Please design the cap that closes the encoder end of a servo motor against water jets. The inside reaches 90 °C, and service staff must be able to lift it off.

Measure from the rear shield's back face, z = 0, on the motor's axis. The shield has a spigot 71.96 mm across and 5.5 mm long, with a greased O-ring. It has M3 threads at (34.5, -20) and the three quarter turns of that spot; M3 x 16 cap screws are in stock. The encoder reaches z = 29.4, and its wires loop within a 67 mm circle. An M12 x 1.5 cable gland with a 16 mm sealing washer goes on the -x side at z = 22.

Stay within the 80 mm square body, z = 48, and leave 6 mm radius free about (±31.8, ±31.8), where keys pass. Yearly need: 10,000.

A closed cup with screw wells, at 10,000 a year, suits die casting in A380. Only the sealing bore, the holes and the gland's seat are machined.

The cover is 33 mm long with a 2.5 mm end wall, so 1.1 mm stays free over the encoder. The bore is 72 mm across and 6 mm deep, over the shield's spigot; beyond it the room is left as cast, with draft.

The screw heads sit in wells, 10 mm above the rim, so an M3 x 16 screw has 6 mm in the shield's thread. The four lobes without screws are cored from the rim, which avoids thick lumps.

The gland gets an 18 mm flat, wide enough for its washer. The wall under it is about 4.4 mm, only three turns of thread, so the gland must be tightened with care. On the same side, a notch 8 mm wide and 1.2 mm high takes a screwdriver to lift the cover off its O-ring.

CAD program (FreeCAD, mm):

```python
"""End cover."""

import math
import FreeCAD as App
import Part
from FreeCAD import Vector

FRAME = 80
RELIEF, RELIEF_EDGE_R, RELIEF_ROOT_R = 25.5, 3, 6.3  # the long corners are cut back for the mounting screws
COVER_AT = 112
END_AT = 145
DRAFT = 1
CORE_DRAFT = 3
COVER_SPOT = (34.5, -20)  # four M3 cover screws, in every second one of the eight lobes
M3_CLEAR = 3.4
COVER_SPIGOT_L = 5.5
REAR_BORE = 72
LOBE_CORE_D = 5.4
COVER_L, COVER_SWELL_L, COVER_SWELL, COVER_EDGE_R = END_AT - COVER_AT, 8, 0.8, 1.5
COVER_WALL, COVER_ROOM_D, COVER_SEAT, COVER_CBORE = 2.5, 71, 10, 6.2
PRY_NOTCH = (1.5, 8, 1.2)  # depth, width, height: on the gland's side, a screwdriver lifts the cover off its O-ring
GLAND_D = 12
SPOT_D = 18
SPOT_DEPTH = 0.6
FEEDBACK_AT = 134


def pinwheel(spot):
    x, y = spot
    return [(x, y), (-y, x), (-x, -y), (y, -x)]


def tan(angle):
    return math.tan(math.radians(angle))


def rounded_outline(corners):
    """A closed wire through corners (x, y) or (x, y, radius)."""
    points = [Vector(c[0], c[1], 0) for c in corners]
    bends = []
    for i, corner in enumerate(corners):
        point = points[i]
        if len(corner) == 2:
            bends.append([point])
            continue
        radius = corner[2]
        back = (points[i - 1] - point).normalize()
        ahead = (points[(i + 1) % len(points)] - point).normalize()
        half = back.getAngle(ahead) / 2
        reach = radius / math.tan(half)
        middle = point + (back + ahead).normalize() * (radius / math.sin(half) - radius)
        bends.append([point + back * reach, middle, point + ahead * reach])
    edges = []
    for i, bend in enumerate(bends):
        if len(bend) == 3:
            edges.append(Part.Arc(*bend).toShape())
        edges.append(Part.LineSegment(bend[-1], bends[(i + 1) % len(bends)][0]).toShape())
    return Part.Wire(edges)


def half_section(profile):
    outline = rounded_outline([(d / 2, *rest) for d, *rest in profile])
    return Part.Face(outline).rotated(Vector(0, 0, 0), Vector(1, 0, 0), 90)


def turned(profile):
    return half_section(profile).revolve(Vector(0, 0, 0), Vector(0, 0, 1), 360)


def body_corners(inset=0.0):
    side, step = FRAME / 2 - inset, RELIEF - inset
    corner = [((side, step), RELIEF_EDGE_R - inset), ((step, step), RELIEF_ROOT_R + inset), ((step, side), RELIEF_EDGE_R - inset)]
    return [(*pinwheel(spot)[k], radius) for k in range(4) for spot, radius in corner]


def body_outline(z, inset=0.0):
    return rounded_outline(body_corners(inset)).translated(Vector(0, 0, z))


def drafted_outlines(start, end):
    return [body_outline(start), body_outline(end, (end - start) * tan(DRAFT))]


def notch_outline(z, inset=0.0):
    x, dx, dy = COVER_SWELL - FRAME / 2, PRY_NOTCH[0] - inset, PRY_NOTCH[1] / 2 - inset
    corners = [(x - dx, -dy), (x + dx, -dy), (x + dx, dy), (x - dx, dy)]
    return rounded_outline([(*c, 0.8 - inset) for c in corners]).translated(Vector(0, 0, z))


COVER_BORE = [(REAR_BORE + 0.8, 0), (REAR_BORE, 0.8), (REAR_BORE, COVER_SPIGOT_L + 0.5), (COVER_ROOM_D - 2, COVER_SPIGOT_L + 0.5)]
COVER_FLOOR = COVER_L - COVER_WALL
GLAND_SEAT = FRAME / 2 - SPOT_DEPTH


def end_cover_casting():
    casting = Part.makeLoft([body_outline(0, COVER_SWELL), *drafted_outlines(COVER_SWELL_L, COVER_L)], True, True)
    top_edges = [e for e in casting.Edges if all(v.Z > COVER_L - 0.01 for v in e.Vertexes)]
    casting = casting.makeFillet(COVER_EDGE_R, top_edges)
    casting = casting.cut(turned([(0, 0), (COVER_ROOM_D + 0.4, 0), (COVER_ROOM_D - 1.6, COVER_FLOOR, 1.5), (0, COVER_FLOOR)]))
    for x, y in pinwheel(COVER_SPOT):  # wells for the screws' heads
        casting = casting.cut(Part.makeCone(COVER_CBORE / 2, COVER_CBORE / 2 + 0.6, COVER_L - COVER_SEAT, Vector(x, y, COVER_SEAT)))
    core_l = COVER_L - 9
    for x, y in pinwheel((COVER_SPOT[0], -COVER_SPOT[1])):
        casting = casting.cut(Part.makeCone(LOBE_CORE_D / 2, LOBE_CORE_D / 2 - core_l * tan(1.5), core_l, Vector(x, y, 0)))
    notch = Part.makeLoft([notch_outline(0), notch_outline(PRY_NOTCH[2], PRY_NOTCH[2] * tan(CORE_DRAFT))], True, True)
    return casting.cut(notch)


side = Vector(-GLAND_SEAT, 0, FEEDBACK_AT - COVER_AT)
cover = end_cover_casting()
cover = cover.cut(turned([(0, 0), *COVER_BORE, (0, COVER_BORE[-1][1])]))
for x, y in pinwheel(COVER_SPOT):
    cover = cover.cut(Part.makeCylinder(M3_CLEAR / 2, COVER_SEAT, Vector(x, y, 0)))
cover = cover.cut(Part.makeCylinder(SPOT_D / 2, 2, side, Vector(-1, 0, 0)))
cover = cover.cut(Part.makeCylinder(GLAND_D / 2, 10, side, Vector(1, 0, 0)))

result = cover.removeSplitter()
Part.show(result)
```
